- Fixed friction face of a motor's holding brake: springs press a turning disc against it with 600 N.
- Angles run anticlockwise from the right, seen from the encoder end; all radii from the motor axis.
- Disc: lining ring 55 to 82 mm diameter; half of the 14.5 N m brake torque enters here.
- Toothed hub, 49 mm across, turns inside the plate.
- Held on three 7 mm spacers with M4 screws at radius 45.5 mm, at 0, 120 and 240°.
- Motor leads cross above the plate between 40 and 108°; their undersides run at 50.3 mm radius and must not be chafed.
- Room: housing bore 111 mm; 9.4 mm from the lining to the winding, screw heads included.
- Friction dust, about 100 °C.
- Yearly need: 3,000.

A friction face has to be flat, hard-wearing and cheap, which suits plain S235 sheet, laser cut and then ground on both faces to 3.8 mm. With button heads 2.2 mm high it uses 6 of the 9.4 mm available.

The screws sit 11 mm outside the lining's mean radius, so the plate bends a little between them; steel keeps that small where aluminium would give three times as much. Torque is no problem: 7.25 N m over three screws at 45.5 mm is 53 N each.

The outside is 102 mm, which leaves 3.2 mm of metal beyond the screw holes. At that radius, 51 mm, the plate would touch the leads. So between 40 and 108° it is cut back to 44 mm radius, which gives them 6 mm and still covers the lining by 3 mm. The corners of the cut are rounded. The 53 mm bore clears the hub teeth by 2 mm and supports the full width of the lining.

The part in build123d (millimetres):

```python
"""End plate."""

from math import cos, radians, sin
from build123d import *

CLEARANCE = {3: 3.4, 4: 4.5, 5: 5.5, 6: 6.6}
BRAKE_D = 100
END_PLATE_T = 3.8
END_PLATE_BORE = 53
LEAD_RELIEF_R, LEAD_RELIEF_ANGLES = 44, (40, 108)  # the end plate is cut back under the motor's leads
BRAKE_SCREW_R = 45.5
SPACER_ANGLES = (0, 120, 240)


def polar(radius, angle):
    return radius * cos(radians(angle)), radius * sin(radians(angle))


def pattern(radius, angles):
    return [polar(radius, angle) for angle in angles]


def brake_ring(bore, outside, thickness):
    """A flat ring that the three screws through the spacers hold."""
    with BuildPart() as plate:
        with BuildSketch():
            Circle(outside / 2)
            Circle(bore / 2, mode=Mode.SUBTRACT)
            with Locations(*pattern(BRAKE_SCREW_R, SPACER_ANGLES)):
                Circle(CLEARANCE[4] / 2, mode=Mode.SUBTRACT)
        extrude(amount=thickness)
    return plate.part


with BuildPart() as plate:
    add(brake_ring(END_PLATE_BORE, BRAKE_D + 2, END_PLATE_T))
    with BuildSketch():
        Polygon((0, 0), *pattern(BRAKE_D, LEAD_RELIEF_ANGLES), align=None)
        Circle(LEAD_RELIEF_R, mode=Mode.SUBTRACT)
    extrude(amount=END_PLATE_T, mode=Mode.SUBTRACT)
    fillet(plate.edges(Select.LAST).filter_by(Axis.Z).filter_by(lambda e: (e @ 0).Y > 1), 2.5)

result = plate.part
```
